This middle section of a steering servo's case (5,000 a year) fills 40 by 20 mm with bowed ends, 3.6 to 13.2 mm above the underside, between cover, whose 0.7 mm lip enters it, and top case; four M2 screws on 34.6 by 15.6 mm pass through. Along its centre line, x from mid-length and heights from the underside, it carries a 17 mm motor (x 9.45, face 12.9, nose 4 by 0.8, 3.54 pinion to 15.7), 3 mm bushes (x 0, face 14.2; x 8.4, face 17.9), and a 6 mm bearing bore (x -10.5, underside 15.7) above a potentiometer (face 11.2, pilot 5, 2.5 mm shaft up through the bearing, M1.6 at y ±6.3). A 16.6 mm wheel at x 0, heights 14.65 to 15.35, meets the pinion, and its 4.9 mm hub reaches down to 14.25; the next wheel's hollow hub, 8.2 mm inside with its ceiling at 18.2, turns round the seat of the bush at x 8.4; the top case's 17.1 mm slot, centres x -10.5 and 10, locates here; a 0.8 mm board at 3.6 needs M1.6 at x -0.2, y ±5.9, and a grommet a 6.6 by 3.6 notch at x -20; the motor sheds 2.4 W; the bearing pushes 213 N sideways.

Everything here depends on axes that stay in place while the motor's heat gets out, so the part is one piece of aluminium 6061. It is milled from below for the bay and motor bore, then from above for the deck and its seats.

The deck stands 1.2 mm above the upper seam and is itself the spigot for the top case. A bore of 17.06 mm surrounds the can with only a thin bond for the heat to cross, and a 4.01 mm hole takes the nose.

The bush at x = 8.4 lies almost over the motor pinion. A 7.6 mm tower therefore carries it, hollowed to 3.9 mm for the pinion. A window 1.3 mm high cuts under tower and bearing journal, so that the wheel can slide in from the side. It is an undercut: a slot cutter at most 1.3 mm thick, which reaches over 4 mm beyond its neck, mills it from the side.

The journal stands on a 7 mm shoulder. At its foot, 213 N on a 2.55 mm lever gives about 25 MPa at worst, although the window takes a slice off it. Side walls round the bay are 1 mm, thickened round the screws.

The part in CadQuery (millimetres):

```python
"""Middle case."""

import math
import cadquery as cq

CASE_LENGTH, CASE_WIDTH = 40, 20
END_BOW_R, CORNER_R = 40, 1.5
LOWER_SEAM_Z, UPPER_SEAM_Z = 3.6, 13.2
OUTPUT_X = -10.5
MIDDLE_X, END_X, MOTOR_X = 0, 8.4, 9.45  # the two gear pins and the motor
GEAR_ROOM_R = 8.55
GEAR_ROOM_ENDS = (OUTPUT_X, 10)  # centres of its round ends
INSIDE_R = 1.6  # upright inside corners
DECK_Z, SPIGOT_PLAY = 14.4, 0.02  # the deck is the spigot that locates the top case
WALL, POST_R = 1, 1.9  # side walls, and posts round the case screws
BAY_END_X, POT_SEAT_Z, PASSAGE_WIDTH = -2.2, 11.2, 7.4  # electronics bay
JOURNAL_SHOULDER_D, JOURNAL_BORE_D = 7, 2.8  # carries the lower bearing
TOWER_D, TOWER_Z = 7.6, 17.9  # carries the end pin's lower bush, and is as high as the journal
PINION_ROOM_D, PINION_ROOM_Z, MOTOR_PILOT_Z, MOTOR_BORE_R = 3.9, 16.1, 15.5, 1  # under the tower, reamed for the motor's nose
WINDOW_X, WINDOW_HEIGHT = 8.55, 1.3  # room for the first wheel, to each side of its pin, under tower and journal
NEST_D, NEST_DEPTH = 5, 0.5  # takes the middle bush's flange, and centres the first wheel by its hub until the pin is in
NOTCH_WIDTH, NOTCH_HEIGHT = 6.6, 3.6  # for the grommet
REBATE_DEPTH = 0.8
SCREW_PITCH = (34.6, 15.6)
SCREW_CLEAR_D = 2.2
SMALL_D = 1.6
SMALL_THREAD_DEPTH, SMALL_DRILL_D, SMALL_DRILL_DEPTH = 2.9, 1.25, 4
BEARING_BORE = 6
LOWER_BEARING_Z = DECK_Z + WINDOW_HEIGHT
BUSH_D = 3
BUSH_FLANGE_D = 4
BUSH_FLANGE = 0.3
BUSH_DRILL_D, BUSH_REAM_DEPTH = 2.8, 1.5
RING_SLIP = 0.01
LEAD_IN = 0.2
MOTOR_D = 17
MOTOR_Z = 12.9
MOTOR_GLUE = 0.06
MOTOR_NOSE_D = 4
MOTOR_NOSE_PLAY = 0.01
POT_SCREW_Y = 6.3
POT_BUSH_D, POT_BUSH_H, POT_PLAY = 5, 1.5, 0.05
BOARD_Z = LOWER_SEAM_Z
BOARD_THICKNESS = 0.8
BOARD_SCREW_X = -0.2
BOARD_SCREW_Y = 5.9
CASE_SCREWS = [(i * SCREW_PITCH[0] / 2, j * SCREW_PITCH[1] / 2) for i in (-1, 1) for j in (-1, 1)]
POT_SCREWS = [(OUTPUT_X, j * POT_SCREW_Y) for j in (-1, 1)]
BOARD_SCREWS = [(BOARD_SCREW_X, j * BOARD_SCREW_Y) for j in (-1, 1)]
BOARD_TOP_Z = BOARD_Z + BOARD_THICKNESS
JOURNAL_D = BEARING_BORE - RING_SLIP
MOTOR_BORE_D, MOTOR_PILOT_D = MOTOR_D + MOTOR_GLUE, MOTOR_NOSE_D + MOTOR_NOSE_PLAY


def level(z):
    return cq.Workplane("XY", origin=(0, 0, z))


def bowed_outline(length, width):
    """Straight sides, and ends that are concentric with those of the case."""
    bow_r = END_BOW_R + (length - CASE_LENGTH) / 2
    y = width / 2
    x = CASE_LENGTH / 2 - END_BOW_R + math.sqrt(bow_r**2 - y**2)
    return (
        level(LOWER_SEAM_Z)
        .moveTo(-x, -y)
        .lineTo(x, -y)
        .threePointArc((length / 2, 0), (x, y))
        .lineTo(-x, y)
        .threePointArc((-length / 2, 0), (-x, -y))
        .close()
    )


def room(top, end_x=None):
    """The room inside the walls and the screw posts, up to end_x."""
    height = top - LOWER_SEAM_Z
    posts = (
        level(LOWER_SEAM_Z)
        .pushPoints([(x, y) for x, y in CASE_SCREWS if x > 0])
        .circle(POST_R)
        .extrude(height)
        .mirror("YZ", union=True)
    )
    body = bowed_outline(CASE_LENGTH - 2 * WALL, CASE_WIDTH - 2 * WALL).extrude(height).cut(posts)
    if end_x is not None:
        beyond = cq.Workplane("YZ", origin=(end_x, 0, 0)).rect(2 * CASE_WIDTH, 2 * CASE_WIDTH).extrude(CASE_LENGTH)
        body = body.cut(beyond)
    return body.edges("|Z").fillet(INSIDE_R)


def rods(points, bottom, top, d):
    return level(bottom).pushPoints(points).circle(d / 2).extrude(top - bottom)


def rod(x, y, bottom, top, d):
    return rods([(x, y)], bottom, top, d)


def bush_seat(x, mouth, end, counterbore=(BUSH_FLANGE_D, BUSH_FLANGE)):
    """Drilled from the face at mouth down to end, reamed for the bush and counterbored for its flange."""
    d, depth = counterbore
    return (
        rod(x, 0, end, mouth, BUSH_DRILL_D)
        .union(rod(x, 0, mouth - BUSH_REAM_DEPTH, mouth, BUSH_D))
        .union(rod(x, 0, mouth - depth, mouth, d))
    )


motor_bore = rod(MOTOR_X, 0, LOWER_SEAM_Z, MOTOR_Z, MOTOR_BORE_D).faces(">Z").edges().fillet(MOTOR_BORE_R)

case = bowed_outline(CASE_LENGTH, CASE_WIDTH).extrude(UPPER_SEAM_Z - LOWER_SEAM_Z).edges("|Z").fillet(CORNER_R)

# Gear deck
deck_width = 2 * (GEAR_ROOM_R - SPIGOT_PLAY)
deck = (
    level(UPPER_SEAM_Z)
    .center(sum(GEAR_ROOM_ENDS) / 2, 0)
    .slot2D(GEAR_ROOM_ENDS[1] - GEAR_ROOM_ENDS[0] + deck_width, deck_width)
    .extrude(DECK_Z - UPPER_SEAM_Z)
    .faces(">Z")
    .edges()
    .chamfer(LEAD_IN)
)
case = case.union(deck)

# Journal of the lower bearing, tower over the motor pinion, and the window under both for the first wheel
journal = rod(OUTPUT_X, 0, DECK_Z, TOWER_Z, JOURNAL_D).faces(">Z").edges().chamfer(LEAD_IN)
window = level(DECK_Z).center(MIDDLE_X, 0).rect(2 * WINDOW_X, CASE_WIDTH).extrude(WINDOW_HEIGHT)
case = (
    case.union(rod(OUTPUT_X, 0, DECK_Z, LOWER_BEARING_Z, JOURNAL_SHOULDER_D))
    .union(journal)
    .union(rod(END_X, 0, DECK_Z, TOWER_Z, TOWER_D))
    .cut(window)
)

# Rebate for the cover's lip, electronics bay and motor bore
# The passage opens the bay to the motor's bore, under the middle pin
passage = (
    level(LOWER_SEAM_Z)
    .center(MIDDLE_X, 0)
    .rect(8, PASSAGE_WIDTH)
    .extrude(MOTOR_Z - LOWER_SEAM_Z)
    .edges("|Z")
    .fillet(INSIDE_R)
)
case = (
    case.cut(room(LOWER_SEAM_Z + REBATE_DEPTH))
    .cut(room(POT_SEAT_Z, BAY_END_X))
    .cut(passage)
    .cut(motor_bore)
    .cut(rod(MOTOR_X, 0, MOTOR_Z, MOTOR_PILOT_Z, MOTOR_PILOT_D))
    .cut(rod(MOTOR_X, 0, MOTOR_Z, PINION_ROOM_Z, PINION_ROOM_D))
)

# Pilot for the potentiometer and the way for its shaft
case = case.cut(rod(OUTPUT_X, 0, POT_SEAT_Z, POT_SEAT_Z + POT_BUSH_H + LEAD_IN, POT_BUSH_D + POT_PLAY))
case = case.cut(rod(OUTPUT_X, 0, POT_SEAT_Z, TOWER_Z, JOURNAL_BORE_D))

# Seats of the pins' lower bushes
case = case.cut(bush_seat(MIDDLE_X, DECK_Z, MOTOR_Z, (NEST_D, NEST_DEPTH)))
case = case.cut(bush_seat(END_X, TOWER_Z, LOWER_BEARING_Z))

# Holes for the case screws, M1.6 threads for potentiometer and board
case = case.cut(rods(CASE_SCREWS, LOWER_SEAM_Z, UPPER_SEAM_Z, SCREW_CLEAR_D))
case = case.cut(rods(POT_SCREWS, POT_SEAT_Z, DECK_Z, SMALL_D))
for d, depth in ((SMALL_D, SMALL_THREAD_DEPTH), (SMALL_DRILL_D, SMALL_DRILL_DEPTH)):
    case = case.cut(rods(BOARD_SCREWS, BOARD_TOP_Z, BOARD_TOP_Z + depth, d))

# Notch for the grommet
notch = level(LOWER_SEAM_Z).center(-CASE_LENGTH / 2, 0).rect(4 * WALL, NOTCH_WIDTH).extrude(NOTCH_HEIGHT)
case = case.cut(notch)

result = case
```
